We want a soft covering for the hand loop of a push mower, comfortable for half an hour and firm enough not to twist in the hands.

The loop is painted 19 mm steel tube with bends of 45 mm radius. From the middle of the top bar, its corners are 147 mm to each side. From there it slopes down to shoulders 188 mm out and 140 mm below, then runs on nearly straight. Hands may hold the bar, the slopes or the shoulders. A metal sleeve begins 345 mm below the bar, and the covering must stay clear of it.

Pushes reach 200 N. Sweat, sun and rain all get to it. It goes on after painting, over the 22 mm sleeve at one end, at a rate of 30,000 a year.

The covering has to pass round four bends, so I use one length of extruded foam tube that flexes with the loop. A moulded grip would need the loop's shape cut into a tool, or joints under the hands.

It is extruded 28 mm across with a 17 mm bore. The bore gives by 5 mm as it passes the sleeve, then stays stretched by 2 mm over the 19 mm tube, and that squeeze holds it without glue. The 5.5 mm wall gives the hands some cushion.

Cut to about 620 mm, it covers the bar, both slopes and the shoulder bends, and ends 27 mm past each shoulder. This leaves the metal sleeves well clear. The section is the same throughout, so the only work after extrusion is a square cut at each end.

The part in CadQuery (millimetres):

```python
"""Grip. The origin is 1054 mm below the middle of the top bar, in the loop's plane; x runs along the bar and +y up towards it."""

from math import cos, radians, sin
import cadquery as cq


def polar(r, angle):
    return cq.Vector(r * cos(radians(angle)), r * sin(radians(angle)), 0)


PLATE_X = 256
PLAY = 0.3
TUBE_D = 19
BEND_R = 45
GRIP_D = 28
GRIP_WALL = 5.5
CROSSBAR = 351
HANDLE_L = 1054
LEG_LEAN = 16.5
TUBE_LEAN = 3.3
KNEE = cq.Vector(PLATE_X - PLAY - TUBE_D / 2, 60, 0)
UP_LEG = polar(1, 90 + LEG_LEAN)
UP_TUBE = polar(1, 90 - TUBE_LEAN)
CORNER = KNEE + UP_LEG * ((CROSSBAR - KNEE.y) / UP_LEG.y)
ELBOW = CORNER + UP_LEG * 12
GRIP_END, SHOULDER = (ELBOW + UP_TUBE * d for d in (525, 552))
TOP_CORNER = cq.Vector(147, HANDLE_L, 0)


def both_sides(points):
    return [*points, *(cq.Vector(-p.x, p.y, p.z) for p in reversed(points))]


GRIP_PATH = both_sides([GRIP_END, SHOULDER, TOP_CORNER])
path = cq.Wire.makePolygon(GRIP_PATH).fillet(BEND_R)

result = (
    cq.Workplane(cq.Plane(origin=GRIP_END, xDir=(0, 0, 1), normal=UP_TUBE))
    .circle(GRIP_D / 2)
    .circle(GRIP_D / 2 - GRIP_WALL)
    .sweep(path)
)
```
